A 1.3 kg battery slides down into a robot and must lock by itself. One hand should then unlock it and lift it out in a single pull. Design the handle that does this, 2,000 a year.

Datum: the pivot axis, x across, y forward, z up.
- Pivots: 3 mm coiled pins in the battery case, up to 3.35 mm across, reaching from |x| = 49 to 57.
- The robot's two rails end in downward stops at z = -36, from y = -4.1 to -1.0.
- Two springs, 4 mm outside and 3.2 mm inside, push rearward at z = -25, |x| = 55.25, from seats at y = 24.7. Each gives 2.7 N at 18 mm length and gains 0.46 N/mm.
- Case: side walls at |x| = 53, top at z = -8.5. Two cheeks in line with the side walls rise above that top and carry the pins. Behind the arms stands a flange, its face at y = -4.3; it rises to a crest whose front edge, behind the bar, is at y = -0.3. The bay's walls are at |x| = 58 and y = 33.

Stops on the case limit the swing to 7°. Fingers need about 20 mm.

Locking and lifting become one motion if the handle is a lever. A bar joins two arms, 3.5 mm thick at the bar and thinned by the mould's draft to 2.8 mm at the hooks, that run down beside the case and end in hooks under the rails. Lifting the bar 7 degrees swings the hooks forward by 36.3 x sin 7° = 4.4 mm, which clears their 3.6 mm reach. The springs make that pull about 8 N, and pulling on lifts the pack out, against its 13 N and the grip of its plug.

A 20 degree ramp under each hook lets the rails push it aside on the way in. With the robot upside down, the pack's 13 N acts 2.5 mm behind the pivot and tries to open the hooks with 32 N mm. The springs hold with about 135 N mm.

PC-ABS is tough enough for daily pulls. The bar sits 19 mm above the case for the fingers and is hollowed from the front to keep its walls even. Moulded pegs guide the springs. The 3.4 mm pivot holes lie across the mould's draw and are drilled in a jig.

CAD program (build123d, mm):

```python
"""Battery grip, drawn where it sits in the robot: the pivot axis lies at y = -197.2, z = 137."""

import functools
import math
from build123d import *

WALL = 2.5
SPLIT_Z = 101
BATTERY_SPLIT = -204
FLANGE_Y = BATTERY_SPLIT + WALL
RAIL_Y = (FLANGE_Y + 0.2, FLANGE_Y + 3.3)
RAIL_TOPS = (89, 131)
GRIP_X, GRIP_BAR = (53.5, 57), [(-165.8, 147.5), (-165.8, 154.5), (-174, 151.5), (-176.5, 147.5)]  # 21 behind it and 19 under it take the fingers
GRIP_PIVOT = (-197.2, 137)
GRIP_PIN = (3, 8)
GRIP_ARM_Y = (RAIL_Y[1] + 0.3, -190.5)
GRIP_PIVOT_D = 3.4
GRIP_SPRING_Z, GRIP_SPRING, GRIP_SPRING_L = 112, (0.4, 4, 12, 24), 18  # wire, outside, coils, free length


def tan(degrees):
    return math.tan(math.radians(degrees))


def outline(corners, z=0.0, grow=0.0):
    """A closed wire at height z through corners (x, y) or (x, y, radius), moved outward by grow."""
    if sum(a[0] * b[1] - b[0] * a[1] for a, b in zip(corners, corners[1:] + corners[:1])) < 0:
        corners = corners[::-1]
    spots, turns = [Vector(c[0], c[1], z) for c in corners], []
    for k, spot in enumerate(spots):
        come, go = (spot - spots[k - 1]).normalized(), (spots[(k + 1) % len(spots)] - spot).normalized()
        left = math.copysign(1, come.cross(go).Z)
        half = math.acos(max(-1, min(1, come.dot(go)))) / 2
        out = Vector(come.Y + go.Y, -come.X - go.X, 0).normalized()
        tip = spot + out * (grow / math.cos(half))
        r = max(corners[k][2] + left * grow, 0.2) if len(corners[k]) > 2 and corners[k][2] else 0
        turns.append((tip - come * r * math.tan(half), tip - out * left * r * (1 / math.cos(half) - 1), tip + go * r * math.tan(half), r))
    edges = []
    for (start, middle, end, r), following in zip(turns, turns[1:] + turns[:1]):
        edges += [Edge.make_three_point_arc(start, middle, end)] if r else []
        edges += [Edge.make_line(end, following[0])] if (following[0] - end).length > 1e-4 else []
    return Wire(edges)


def rect(x0, x1, y0, y1, r=0):
    return [(x0, y0, r), (x1, y0, r), (x1, y1, r), (x0, y1, r)]


def centred(w, h, r=0, x=0, y=0):
    return rect(x - w / 2, x + w / 2, y - h / 2, y + h / 2, r)


def taper(corners, root, tip, draft=0.7, grow=0.0):
    """The outline drawn from height root to tip, narrowing by draft."""
    if not draft:
        return Solid.extrude(Face(outline(corners, root, grow)), (0, 0, tip - root))
    return Solid.make_loft([outline(corners, root, grow), outline(corners, tip, grow - abs(tip - root) * tan(draft))], True)


def along_x(corners, root, tip, draft=0.0, grow=0.0):
    """An outline in y and z, drawn along x."""
    return Plane.YZ * taper(corners, root, tip, draft, grow)


def along_y(corners, root, tip, draft=0.0, grow=0.0):
    """An outline in x and z, drawn along y."""
    return Plane.XZ * taper(corners, -root, -tip, draft, grow)


def peg(root, tip, d, draft=0.7):
    """A round boss or core pin from root to tip, d across at its tip."""
    way = Vector(tip) - Vector(root)
    plane = Plane(root, z_dir=way)
    return Solid.make_cone(d / 2 + way.length * tan(draft), d / 2, way.length, plane) if draft else Solid.make_cylinder(d / 2, way.length, plane)


def mirrored(shapes):
    """The shapes and their mirror images on the left."""
    return [s for shape in shapes for s in (shape, shape.mirror(Plane.YZ))]


def grip_pivot(d, reach):
    return peg((GRIP_X[1] - GRIP_PIN[1] - 1.5, *GRIP_PIVOT), (reach, *GRIP_PIVOT), d, 0)


def grip_front():
    """The front edge of the grip's arms, from the bar down."""
    return [(GRIP_BAR[0][0], GRIP_PIVOT[1] + 4), (GRIP_ARM_Y[1], GRIP_SPRING_Z + 8), (GRIP_ARM_Y[1], RAIL_TOPS[0] - 0.8)]


def grip_hollow():
    (front, low), (_, high) = GRIP_BAR[:2]
    section = along_x([(front + 1, low + 1.8), (front + 1, high - 1.6), (front - 6, low + 2.9), (front - 6, low + 1.9)], -60, 60)
    return section & along_y(centred(2 * GRIP_X[0], 40, y=low), front + 1, front - 7, 1)


@functools.cache
def grip_moulding():
    """The grip before its pivots are drilled. Each hook has a ramp of 20 degrees under it."""
    (y, z), front, back, hook = GRIP_PIVOT, GRIP_BAR[0][0], GRIP_ARM_Y[0], SPLIT_Z - 0.3
    arm = grip_front() + [(back + 0.6, RAIL_TOPS[0] - 0.6), (FLANGE_Y, hook - 0.9), (FLANGE_Y, hook - 0.04), (back, hook), (back, z - 4.4), (y - 4, z - 4, 2.5), (y - 4, z + 4, 3.5),
                          (GRIP_BAR[3][0] - 2.5, z + 4.3, 3), (GRIP_BAR[3][0] + 2, GRIP_BAR[3][1] + 1.2), (front, GRIP_BAR[3][1] + 1.4)]
    with BuildPart() as grip:
        add(along_x(GRIP_BAR, -60, 60) & along_y(rect(-GRIP_X[1], GRIP_X[1], GRIP_BAR[0][1], 170), front, BATTERY_SPLIT, 0.55))
        add(grip_hollow(), mode=Mode.SUBTRACT)
        add(mirrored([along_x(arm, 0, 60) & along_y(rect(*GRIP_X, 70, 170), front, BATTERY_SPLIT, 0.55)]))
        add([peg((x, GRIP_ARM_Y[1] - 1, GRIP_SPRING_Z), (x, GRIP_ARM_Y[1] + GRIP_SPRING_L - 6, GRIP_SPRING_Z), GRIP_SPRING[1] - 1.45, 0.55) for x in (sum(GRIP_X) / 2, -sum(GRIP_X) / 2)])  # guides of the springs
    return grip.part


with BuildPart() as grip:
    add(grip_moulding())
    add(mirrored([grip_pivot(GRIP_PIVOT_D, GRIP_X[1] + 1)]), mode=Mode.SUBTRACT)

result = grip.part
```
